The electrical box of an outdoor mower is open at the rear, and this part closes it, carries the controls and lets cooling air in; 500 are needed a year. The opening's frame is 500 mm wide and rises 96 mm upright from the floor, then leans forward for 90 mm at 40 degrees to the horizontal; an 18 mm wide foam gasket lies on it, and ten M5 posts stop the part 2.5 mm off the frame, 10.5 mm in from its edges: one at each corner, one at 80 mm either side of the middle along top and bottom, and one at each side 10.5 mm up the slope from the bend. It must hold a stop button, voltmeter, start button, lamp and charging socket, all for 22 mm holes and up to 40 mm deep, and a 19 × 12.7 mm rocker switch, while batteries fill the space behind it up to 98 mm either side of the middle.

One sheet with one bend follows both faces of the frame, so there is no joint to leak. I use 1.5 mm DC01, punched with standard tools: they make the holes and also form the louvres, which a laser can't.

All devices sit on the right, 128 mm or more from the middle, because the batteries leave no depth behind the centre. Stop button and voltmeter are on the slope, where they can be seen and struck from above. The rest are on the upright face.

The five round holes are 22.5 mm and the rocker's is 19.2 × 12.9 mm. Eight louvres, 100 mm long, stand in two columns and open downward, so that rain runs off them. Ten 5.5 mm holes match the posts, which set the gasket's squeeze however hard the screws are tightened. Powder coat protects the sheet.

CAD program (build123d, mm):

```python
"""Panel, in the mower's coordinates: x = 0 is the middle and +x the left, +y points to the rear, and z = 0 is the ground. The box's floor lies at z = 228, and the frame's upright face at y = 505."""

from functools import cache
from math import cos, radians, sin, tan
from build123d import *

SIDES = (1, -1)  # left, right
CLEAR = {3: 3.4, 5: 5.5, 6: 6.6, 8: 9, 10: 11, 12: 13}
SHEET = 1.5
BOX_HALF = 250
BOX_REAR = 505
BOX_FLOOR = 228
BOX_TOP = 382
BOX_EAVE = 436
BOX_SLOPE = 40
BOX_KNEE = BOX_TOP - (BOX_REAR - BOX_EAVE) * tan(radians(BOX_SLOPE))
SLOPE_L = (BOX_REAR - BOX_EAVE) / cos(radians(BOX_SLOPE))
GASKET_W = 18
GASKET_SET = 2.5
PANEL_EDGE = 1.5
PANEL_OUT = GASKET_SET + SHEET
PANEL_SCREW_IN, PANEL_SCREW_X = PANEL_EDGE + GASKET_W / 2, 80
PANEL_HOLE = 22.5
SLOPE_PARTS = {"Stop button": (-130, 39), "Meter": (-190, 45)}  # x, and down from the eave
REAR_PARTS, ROCKER_AT, ROCKER_HOLE = {"Charging socket": (-187, 266), "Start button": (-208, 301), "Lamp": (-166, 301)}, (-128, 285), (19.2, 12.9)
LOUVRE_L, LOUVRE_W, LOUVRE_H, LOUVRE_ZS, LOUVRE_XS = 100, 10, 5, (264, 278, 292, 306), (0, 140)


def rounded(*corners):
    """A polygon; a third number rounds that corner."""
    points, arcs = [Vector(*c[:2]) for c in corners], []
    for k, (corner, p) in enumerate(zip(corners, points)):
        a, b = (points[k - 1] - p).normalized(), (points[(k + 1) % len(points)] - p).normalized()
        r, half = corner[2] if len(corner) > 2 else 0, radians(a.get_angle(b)) / 2
        arcs.append((p + a * (r / tan(half)), p + (a + b).normalized() * (r / sin(half) - r), p + b * (r / tan(half))) if r else (p,))
    edges = []
    for arc, after in zip(arcs, arcs[1:] + arcs[:1]):
        edges += [Edge.make_three_point_arc(*arc)] if len(arc) > 1 else []
        edges += [Edge.make_line(arc[-1], after[0])] if (arc[-1] - after[0]).length > 1e-6 else []
    face = Face(Wire(edges))
    return face if face.normal_at().Z > 0 else -face


def folded(t, *points, r=None):
    """The section of bent sheet: one face runs through the points, the metal lies to their left, inside radius r."""
    r, p = r or t, [Vector(*q) for q in points]
    ways = [(b - a).normalized() for a, b in zip(p, p[1:])]
    near, far = [], []
    for q, a, b in zip(p, ways[:1] + ways, ways + ways[-1:]):
        left, turn = Vector(0, 0, t).cross(a + b) / (1 + a.dot(b)), a.cross(b).Z
        radii = (0, 0) if abs(turn) < 1e-9 else (r + t, r) if turn > 0 else (r, r + t)
        near.append((q.X, q.Y, radii[0]))
        far.append((q.X + left.X, q.Y + left.Y, radii[1]))
    return rounded(*near, *far[::-1])


def rectangle(x0, x1, y0, y1, r=0):
    return rounded((x0, y0, r), (x1, y0, r), (x1, y1, r), (x0, y1, r))


SLOPE = Plane((0, BOX_EAVE, BOX_TOP), x_dir=(1, 0, 0), z_dir=(0, sin(radians(BOX_SLOPE)), cos(radians(BOX_SLOPE))))
BACK = Plane((0, BOX_REAR, 0), x_dir=(-1, 0, 0), z_dir=(0, 1, 0))
PANEL_SCREWS = [*(SLOPE.location * Pos(s * x, down) for s in SIDES for x, down in ((PANEL_SCREW_X, PANEL_SCREW_IN), (BOX_HALF - PANEL_SCREW_IN, PANEL_SCREW_IN), (BOX_HALF - PANEL_SCREW_IN, SLOPE_L - PANEL_SCREW_IN))),
                *(BACK.location * Pos(s * x, BOX_FLOOR + PANEL_SCREW_IN) for s in SIDES for x in (PANEL_SCREW_X, BOX_HALF - PANEL_SCREW_IN))]
PANEL_PLACES = {**{k: SLOPE.location * Pos(*at, PANEL_OUT) for k, at in SLOPE_PARTS.items()}, **{k: BACK.location * Pos(-x, z, PANEL_OUT) for k, (x, z) in REAR_PARTS.items()}}
ROCKER = BACK.location * Pos(-ROCKER_AT[0], ROCKER_AT[1], PANEL_OUT) * Rot(Z=90)


def louvre(drop):
    """The hood's skin, or with drop the room under it, in its own axes: z points out of the sheet, and it opens toward -y, which BACK turns downward."""
    l, w, h = LOUVRE_L / 2, LOUVRE_W / 2, LOUVRE_H
    return Solid.make_loft([Pos(Z=z - drop) * rectangle(-a, a, -w, b).outer_wire() for z, a, b in ((0, l, w), (h, l - h, 0.01 - w))], ruled=True)


def panel_line(off, short=0):
    """In y and z, down the slope and the back at that distance from the lips."""
    top = SLOPE.from_local_coords((0, PANEL_EDGE + short, off))
    return (top.Y, top.Z), (BOX_REAR + off, BOX_KNEE + off * tan(radians(90 - BOX_SLOPE) / 2)), (BOX_REAR + off, BOX_FLOOR + PANEL_EDGE + short)


@cache
def make_panel():
    with BuildPart() as panel:
        extrude(Plane.YZ * folded(SHEET, *panel_line(GASKET_SET)), BOX_HALF, both=True)
        with Locations(*(place * Pos(Z=PANEL_OUT) for place in PANEL_SCREWS)):
            Hole(CLEAR[5] / 2, SHEET)
        with Locations(*PANEL_PLACES.values()):
            Hole(PANEL_HOLE / 2, SHEET)
        with Locations(ROCKER):
            Box(*ROCKER_HOLE, 2 * SHEET, mode=Mode.SUBTRACT)
        with Locations(*(BACK * Pos(-x, z, PANEL_OUT) for x in LOUVRE_XS for z in LOUVRE_ZS)):
            add(louvre(0))
            add(louvre(SHEET), mode=Mode.SUBTRACT)
    return panel.part


result = make_panel()
```
